Two cross members carry the equipment deck of an underwater vehicle, one at each end of its welded frame. This note covers either of them.

Origin at mid-length, on the member's axis. It joins two upright stainless posts, 32 mm in diameter, with centres 596 mm apart, and is welded to them. The plastic deck rests on it 12.5 mm above the axis. Two upright stainless sleeves, 12.9 mm outside, pass right through it at 64 mm either side of the middle and are welded in; the deck's bolts run through them.

Floats, thrusters and electronics load the deck with about 110 kg in air, shared by the two members. When the crane jerks, that counts 1.5 times: 810 N on each, spread over its length. Sea water down to 2,500 m. Volume: 20 a year.

The posts and sleeves are stainless and get welded to it, so it is 316 tube. Resting the deck 12.5 mm above the axis makes it 25 mm across, and I choose a 3 mm wall, which welds without burning through.

Between the posts 564 mm is free. The spread load bends it with 810 × 0.564 / 8 = 57 N m, or 56 MPa over 1,022 mm³.

The ends are coped on the mill to a 16 mm radius, so they wrap round the posts and leave an even seam.

Two 13 mm cross holes take the sleeves with 0.05 mm a side. They cut away the top and bottom of the wall, where the bending stress is highest, and leave about 360 mm³. The moment there is still 54 N m, so the bare section sees 150 MPa, the most anywhere in the member; annealed 316 yields at about 205 MPa, so it holds. The sleeves must be welded all round to win back part of the section; their open bore keeps them from restoring all of it.

The posts close both ends. Two 4 mm holes, 50 mm inside the post centres, let the tube flood and drain.

The model, in build123d:

```python
"""Deck rail."""

from functools import cache
from typing import NamedTuple
from build123d import *

POST_D = 32
RAIL_D = 25
RAIL_WALL = 3
FRAME_X = 298
DECK_BOLT_X, CRUSH_SLEEVE_D = (-64, 64), 13
PORT_D = 11.11
GLAND_D = 20  # M20 x 1.5
TAP_DRILL = {2: 1.6, 3: 2.5, 4: 3.3, 5: 4.2, 6: 5, 8: 6.8, 10: 8.5, PORT_D: 9.9, GLAND_D: 18.5}
DOWN = (0, 0, -1)


class Bore(NamedTuple):
    at: tuple  # its mouth
    way: tuple  # into the piece
    d: float
    depth: float
    kind: str = "drill"  # drill, tap, ream or counterbore
    pilot: float = 0  # how deep the drill goes ahead of a tap or reamer
    sink: float = 0  # across the countersink


def cut(holes):
    """Takes the holes out of the part that is being built."""
    tools = []
    for h in holes:
        mouth = Plane(origin=h.at, z_dir=h.way)
        tools.append(Solid.make_cylinder(h.d / 2, h.depth + 0.5, mouth.offset(-0.5)))
        if h.pilot > h.depth:
            tools.append(Solid.make_cylinder((TAP_DRILL[h.d] if h.kind == "tap" else h.d - 0.2) / 2, h.pilot, mouth))
        if h.sink:
            tools.append(Solid.make_cone(h.sink / 2, h.d / 4, h.sink / 2 - h.d / 4, mouth))
    add(tools, mode=Mode.SUBTRACT)


CROSS_RAIL_SPAN = 2 * FRAME_X


def flooding_holes(span):
    return [Bore((s * (span / 2 - 50), 0, RAIL_D / 2), DOWN, 4, RAIL_D) for s in (-1, 1)]


CROSS_RAIL_HOLES = flooding_holes(CROSS_RAIL_SPAN)
DECK_RAIL_HOLES = [*CROSS_RAIL_HOLES, *[Bore((x, 0, RAIL_D / 2), DOWN, CRUSH_SLEEVE_D, RAIL_D) for x in DECK_BOLT_X]]


def rail(span, holes):
    """A tube along x, coped at both ends to posts that stand span apart."""
    with BuildPart() as tube:
        with BuildSketch(Plane.YZ):
            Circle(RAIL_D / 2)
            Circle(RAIL_D / 2 - RAIL_WALL, mode=Mode.SUBTRACT)
        extrude(amount=span / 2, both=True)
        with Locations((-span / 2, 0), (span / 2, 0)):
            Cylinder(POST_D / 2, 2 * RAIL_D, mode=Mode.SUBTRACT)
        cut(holes)
    return tube.part


@cache
def make_deck_rail():
    return rail(CROSS_RAIL_SPAN, DECK_RAIL_HOLES)


result = make_deck_rail()
```
